An operator lifts a 12 kg wafer carrier by two of these, one at each end of a shallow tray. Each must fold flat for the hoist and, once raised, stay up past upright until folded by hand.

Put the datum on the pivot axis, midway between its two 3 mm pins. The pins cross two gaps, each 8 mm wide and centred 44 mm either side. The tray's floor is 4 mm below the axis, and nothing may stand more than 5 mm above it when folded. Going inwards, the tray is free for 57 mm. Fixed 3 mm stop pins cross the same gaps, 6 mm outward of the axis and 2 mm above it.

Proof loads are 180 N upward, and 150 N outward at the grip against the stops. Hands are gloved; washing is at 60 °C without grease. We build 2,400 a year.

A U of 7 mm 304 rod gives a smooth grip and two legs in one bent piece. It fits the 8 mm gaps with 0.5 each side and, folded, lies on the floor with its top about 3.5 mm above the axis at the pivot. The grip's centre is 51 mm from the axis, so its outside stays within 54.5.

A saddle 0.4 deep in each leg matches the stop pin, spreading the contact. It sets the swing at 115 degrees, so the handle leans outward and stays up. At 150 N each saddle carries 150 × 51 / 4.34 / 2 = 880 N, and the rod sees about 115 MPa beside it.

The tips have 2 mm chamfers, which bring their corners from 4.9 to 3.8 mm off the axis. Without them they would strike the floor, 4 mm away. Both 3.2 mm eyes are drilled in one jig so they line up.

The model, in FreeCAD:

```python
"""Handle. Bent rod; its chamfered tips pass the stop pins and the floor."""

from math import sqrt
import FreeCAD as App
import Part
from FreeCAD import Vector

PLAY = 0.2
STOP_PIN_OUT = 6
STOP_PIN_UP = 2
PIN_D = 3
ROD_D, HANDLE_W, HANDLE_L, HANDLE_R, TIP_CHAMFER = 7, 88, 51, 10, 2
SADDLE_H = 0.4  # each leg meets its stop pin with a saddle of the pin's radius
SADDLE_Z = (ROD_D + PIN_D) / 2 - SADDLE_H
SADDLE_X = sqrt(STOP_PIN_OUT ** 2 + STOP_PIN_UP ** 2 - SADDLE_Z ** 2)

X, Y, Z = Vector(1, 0, 0), Vector(0, 1, 0), Vector(0, 0, 1)

tip, y = -ROD_D / 2, HANDLE_W / 2
bend_x, bend_y = HANDLE_L - HANDLE_R, y - HANDLE_R

leg = Part.makeCylinder(ROD_D / 2, bend_x - tip, Vector(tip, -y, 0), X)
leg = leg.makeChamfer(TIP_CHAMFER, [e for e in leg.Edges if abs(e.CenterOfMass.x - tip) < 1e-3])

section = Part.Face(Part.Wire(Part.makeCircle(ROD_D / 2, Vector(bend_x, -y, 0), X)))
bend = section.revolve(Vector(bend_x, -bend_y, 0), Z, 90)

bar = Part.makeCylinder(ROD_D / 2, 2 * bend_y, Vector(HANDLE_L, -bend_y, 0), Y)

origin = Vector(0, 0, 0)
handle = leg.multiFuse([bend, bar, bend.mirror(origin, Y), leg.mirror(origin, Y)]).removeSplitter()

# holes through both legs
start, length = -y - ROD_D, HANDLE_W + 2 * ROD_D
handle = handle.cut(Part.makeCylinder((PIN_D + PLAY) / 2, length, Vector(0, start, 0), Y))
handle = handle.cut(Part.makeCylinder(PIN_D / 2, length, Vector(SADDLE_X, start, SADDLE_Z), Y))

result = handle
Part.show(result)
```
